Each of the rover's two rocker shafts runs in two of these, hung under the floor inside a sheet channel. Measure from the shaft's axis, y up.

- Bearing: 30 x 55 x 13. At each shaft's outboard bearing a cover with a 55 mm spigot, 2 mm long, holds the outer ring from one side; its six M5 screws sit on a 70 mm circle, the first level with the axis.
- Floor: underside at y 56.7. M5 screws at 46 left and right and 5 mm dowels at 28, all in one line across.
- Channel: 117 mm wide inside, its floor at y -42.5, inner bend radius 2. M5 screws from each side at y -30, 2 and 34, and from below at 40 left and right.

The bearing pushes down with up to 7 kN when a rocker meets its stop with the wheels straight. A rocker stop can pull 10 kN on one floor screw. One design for all places, please; eight a year.

One bearing seat must meet three neighbours, so I mill a solid block of 6061-T6, 18 mm thick. The outline and the seat come from one set-up, which keeps the axis true to the edge that meets the floor.

The seat is 55 mm across and 15 deep: 13 for the bearing and 2 for the cover's spigot. Behind it 3 mm remain, with a 47 mm hole, as a shoulder for the outer ring.

The block is 116.8 mm wide, so it slides into the channel, and its lower corners are rounded to 2.1 mm to clear the bends. All edge threads lie in its mid-plane.

The floor's M5 threads are 11 mm deep, and the loaded screws should enter at least 8.8 mm. At 10 kN, shear round the thread is then 10,000 / (π x 5 x 8.8) = 72 MPa, which 6061 bears. Six 16 mm holes between the threads take out about 59 g.

The part in build123d (millimetres):

```python
"""Bearing block."""

import math
from build123d import *

def ring(circle, count, first=0):
    """Points evenly spaced on a bolt circle."""
    return [(circle / 2 * math.cos(a), circle / 2 * math.sin(a)) for a in (math.radians(first + 360 * k / count) for k in range(count))]


def grid(xs, ys):
    return [(x, y) for x in xs for y in ys]


def both(*sizes):
    """Each size to either side of the middle."""
    return sorted({s * v for v in sizes for s in (-1, 1)})


PITCH = {3: 0.5, 4: 0.7, 5: 0.8, 6: 1, 8: 1.25}
TAP_DRILL = {3: 2.5, 4: 3.3, 5: 4.2, 6: 5, 8: 6.8}
RUN_OUT = 3  # pitches drilled past a blind thread
EDGE = 0.5  # lead-in chamfer
DOWEL = 5
DOWEL_PRESS = 4.98
DOWEL_DEPTH = 9
DOWEL_DRILLED = 10.5
PIVOT_Z = 390
PIVOT_BEARING_D = 55
PIVOT_RACE_D = 47
BLOCK_T = 18
BLOCK_SEAT = 15
BOX_Z = 448
PANEL_T = 1.2
FLOOR_T = 2.5
FLOOR_TOP = BOX_Z + PANEL_T
FLOOR_UNDER = FLOOR_TOP - FLOOR_T
BEND_R = 2
CHANNEL_W, CHANNEL_T, CHANNEL_BOTTOM = 120, 1.5, -44
BLOCK_W, BLOCK_TOP, BLOCK_BOTTOM, BLOCK_CORNER = CHANNEL_W - 2 * CHANNEL_T - 0.2, FLOOR_UNDER - PIVOT_Z, CHANNEL_BOTTOM + CHANNEL_T, BEND_R + 0.1
BLOCK_BOLTS, BLOCK_DOWELS, BLOCK_THREAD = both(46), both(28), 11
BLOCK_WINDOWS, BLOCK_WINDOW_D = grid(both(43), both(17)) + grid(both(10), [44]), 16
CHANNEL_SCREWS = (-30, 2, 34)
CHANNEL_THREAD = 10
UNDER_SCREWS = both(40)  # from below into the inner blocks
CHEEK_HOLES = ring(70, 6)
UP, DOWN = (Align.CENTER, Align.CENTER, Align.MIN), (Align.CENTER, Align.CENTER, Align.MAX)


def path(points, closed=True):
    """Corners (x, y), (x, y, radius) or (x, y, -chamfer) as a list of (x, y, turn): turn is the radius of the arc
    that ends there, positive to the left, and 0 after a straight."""
    out = []
    for k, (x, y, *size) in enumerate(points):
        if not size or not size[0] or not closed and k in (0, len(points) - 1):
            out.append((x, y, 0))
            continue
        here = Vector(x, y)
        back, on = (Vector(*points[k - 1][:2]) - here).normalized(), (Vector(*points[(k + 1) % len(points)][:2]) - here).normalized()
        reach = -size[0] if size[0] < 0 else size[0] / math.tan(math.radians(back.get_angle(on)) / 2)
        first, last = here + back * reach, here + on * reach
        out += [(first.X, first.Y, 0), (last.X, last.Y, math.copysign(size[0], on.cross(back).Z) if size[0] > 0 else 0)]
    return [p for k, p in enumerate(out) if k == 0 or math.dist(p[:2], out[k - 1][:2]) > 1e-6]


def outline(points, plane=Plane.XY):
    """A sketch through rounded or chamfered corners."""
    corners = path(points)
    with BuildSketch(plane) as sketch:
        with BuildLine():
            for a, b in zip(corners, corners[1:] + corners[:1]):
                if b[2]:
                    RadiusArc(a[:2], b[:2], -b[2])
                elif math.dist(a[:2], b[:2]) > 1e-6:
                    Line(a[:2], b[:2])
        make_face()
    return sketch.sketch


def at(point, way=(0, 0, 1)):
    """A place whose z points the given way: out of a hole, or toward a screw's head."""
    return Location(Plane(point, z_dir=way))


def on(points, z, way=1):
    """Places at height z that look up (1) or down (-1)."""
    return [Location((x, y, z), (0 if way > 0 else 180, 0, 0)) for x, y in points]


def drill(places, d, depth):
    with Locations(*places):
        Cylinder(d / 2, depth, align=DOWN, mode=Mode.SUBTRACT)


def drilled_depth(size, thread):
    return thread + RUN_OUT * PITCH[size]


def tap(places, size, thread):
    """Blind tapped holes."""
    drill(places, size, thread)
    drill(places, TAP_DRILL[size], drilled_depth(size, thread))


def dowel_holes(places):
    drill(places, DOWEL_PRESS, DOWEL_DEPTH)
    drill(places, DOWEL - 0.2, DOWEL_DRILLED)


def lead_in(places, d):
    with Locations(*places):
        Cone(d / 2, d / 2 + EDGE, EDGE, align=DOWN, mode=Mode.SUBTRACT)


def disc(d, z0, z1, mode=Mode.ADD):
    with Locations((0, 0, z0)):
        Cylinder(d / 2, z1 - z0, align=UP, mode=mode)


BLOCK_PLAN = [(-BLOCK_W / 2, BLOCK_BOTTOM, BLOCK_CORNER), (BLOCK_W / 2, BLOCK_BOTTOM, BLOCK_CORNER), (BLOCK_W / 2, BLOCK_TOP), (-BLOCK_W / 2, BLOCK_TOP)]

middle = -BLOCK_T / 2
with BuildPart() as part:
    extrude(outline(BLOCK_PLAN), -BLOCK_T)
    disc(PIVOT_BEARING_D, -BLOCK_SEAT, 0, Mode.SUBTRACT)
    lead_in(on([(0, 0)], 0), PIVOT_BEARING_D)
    Hole(PIVOT_RACE_D / 2)
    drill(on(BLOCK_WINDOWS, 0), BLOCK_WINDOW_D, BLOCK_T)
    tap(on(CHEEK_HOLES, 0), 5, BLOCK_THREAD)
    tap([at((x, BLOCK_TOP, middle), (0, 1, 0)) for x in BLOCK_BOLTS], 5, BLOCK_THREAD)
    dowel_holes([at((x, BLOCK_TOP, middle), (0, 1, 0)) for x in BLOCK_DOWELS])
    tap([at((s * BLOCK_W / 2, y, middle), (s, 0, 0)) for s in (-1, 1) for y in CHANNEL_SCREWS], 5, CHANNEL_THREAD)
    tap([at((x, BLOCK_BOTTOM, middle), (0, -1, 0)) for x in UNDER_SCREWS], 5, CHANNEL_THREAD)

result = part.part
```
